Inside a robot's wrist, a belt pulley drives a mitre gear in a grease bath through this short shaft. Distances are from the point where the two gears' axes cross.

- Mitre gear: 10 mm bore, 3 by 3 by 10 key, back face at 30 mm with a 0.5 mm shim behind it. An M4 set screw in its hub presses on the key and keeps the gear from sliding off.
- Rubber lip seal for an 18 mm shaft, from 31.5 to 38.5 mm.
- Two ball bearings, 15 by 28 by 7, at 39 to 46 and 61 to 68 mm, with a loose sleeve between their inner rings.
- Pulley: 14 mm bore, 5 by 5 by 12 key, from 68 to 82.5 mm. An M5 screw in the shaft's end clamps it and the bearings.
- Torque up to 1 N m, at up to 6,000 rpm.
- 300 each year.

The shaft steps from its thickest place toward both ends, so gear and bearings go on from opposite sides. An 18 mm collar from 30.5 to 39 mm does three jobs: the shim and gear stand against one side, the inner bearing against the other, and the seal runs on it.

At 6,000 rpm the lip rubs at π × 0.018 × 100 = 5.7 m/s. The shaft is therefore C45, whose collar can be induction-hardened and ground.

The 15 mm bearing seat stops at 67, 1 mm short of the outer bearing's end, so the pulley presses on the bearing and not on a step. The 14 mm end stops at 82, 0.5 mm inside the pulley, for the same reason.

Torque is no problem: 1 N m in the 10 mm end, counted as 8 for its keyway, gives 10 MPa. The shaft is turned, both keyways are milled, and the collar is then hardened to 55 HRC and plunge-ground, since turning marks would pump grease past the lip.

The part in FreeCAD (millimetres):

```python
"""Cross shaft."""

import math
import FreeCAD as App
import Part
from FreeCAD import Vector

LEAD = 0.5
PITCH = {2.5: 0.45, 3: 0.5, 4: 0.7, 5: 0.8, 6: 1, 8: 1.25, 10: 1.5, 12: 1.75, 16: 2}

# shaft diameter, key (DIN 6885 A: width and height, length)
WRIST_MOTOR = (14, (5, 12))
SHAFT_SEAL = (18, 30, 7)
SHAFT_BEARING = (15, 28, 7)
MITRE_BACK = 30
MITRE_BORE = 10
MITRE_SHIM = (10, 16, 0.5)
MITRE_SHAFT = (MITRE_BORE, (3, 10))
MITRE_SHOULDER = MITRE_BACK + MITRE_SHIM[2]
PULLEY_Y = 68
PULLEY_END = 82.5
SHAFT_THREAD = (5, 12)  # diameter, depth
SHAFT_COLLAR = MITRE_SHOULDER + 1.5 + SHAFT_SEAL[2]  # the shaft's seal runs on the collar, and its inner bearing stands on it
CROSS_SHAFT = [(MITRE_BORE - 0.02, 14, LEAD), (MITRE_BORE - 0.02, MITRE_SHOULDER), (SHAFT_SEAL[0], MITRE_SHOULDER), (SHAFT_SEAL[0], SHAFT_COLLAR, LEAD), (SHAFT_BEARING[0], SHAFT_COLLAR), (SHAFT_BEARING[0], PULLEY_Y - 1),
               (WRIST_MOTOR[0] - 0.02, PULLEY_Y - 0.5), (WRIST_MOTOR[0] - 0.02, PULLEY_END - 0.5, LEAD), (0, PULLEY_END - 0.5), (0, 14)]


def chamfered(section):
    """A section's corners as (diameter, height), with its chamfers cut."""
    points = []
    for k, (d, z, *size) in enumerate(section):
        for d2, z2, *_ in (section[k - 1], section[(k + 1) % len(section)]) if size else ():
            part = size[0] / math.hypot((d2 - d) / 2, z2 - z)
            points.append((d + (d2 - d) * part, z + (z2 - z) * part))
        if not size:
            points.append((d, z))
    return points


def turned(section):
    points = [Vector(d / 2, 0, z) for d, z in chamfered(section)]
    half = Part.Face(Part.makePolygon(points + points[:1]))
    return half.revolve(Vector(0, 0, 0), Vector(0, 0, 1), 360)


def drill(shape, hole, top):
    """Threads are drawn at their major diameter; under a blind one the tap drill runs on for three pitches."""
    d, depth = hole
    pitch = PITCH[d]
    for d, depth in [(d, depth), (round(d - pitch, 1), depth + 3 * pitch)]:
        shape = shape.cut(Part.makeCylinder(d / 2, depth, Vector(0, 0, top - depth)))
    return shape


def key_seat(motor, end):
    """Where a key lies on a shaft that ends at that height: the middle of the keyway's floor."""
    diameter, (width, length) = motor
    return Vector(diameter / 2 - width / 2 - 0.5, 0, end - 1.5 - length / 2)


def shaft_keyway(motor, end):
    width, length = motor[1]
    seat = key_seat(motor, end)
    r = width / 2
    h = length / 2 - r
    a = seat + Vector(0, -r, -h)
    b = seat + Vector(0, r, -h)
    c = seat + Vector(0, r, h)
    d = seat + Vector(0, -r, h)
    slot = Part.Wire([
        Part.Arc(a, seat + Vector(0, 0, -h - r), b).toShape(),
        Part.LineSegment(b, c).toShape(),
        Part.Arc(c, seat + Vector(0, 0, h + r), d).toShape(),
        Part.LineSegment(d, a).toShape(),
    ])
    return Part.Face(slot).extrude(Vector(10, 0, 0))


shaft = turned(CROSS_SHAFT)
shaft = shaft.cut(shaft_keyway(MITRE_SHAFT, MITRE_BACK))
shaft = shaft.cut(shaft_keyway(WRIST_MOTOR, PULLEY_END - 0.5))
shaft = drill(shaft, SHAFT_THREAD, PULLEY_END - 0.5)

result = shaft.removeSplitter()
Part.show(result)
```
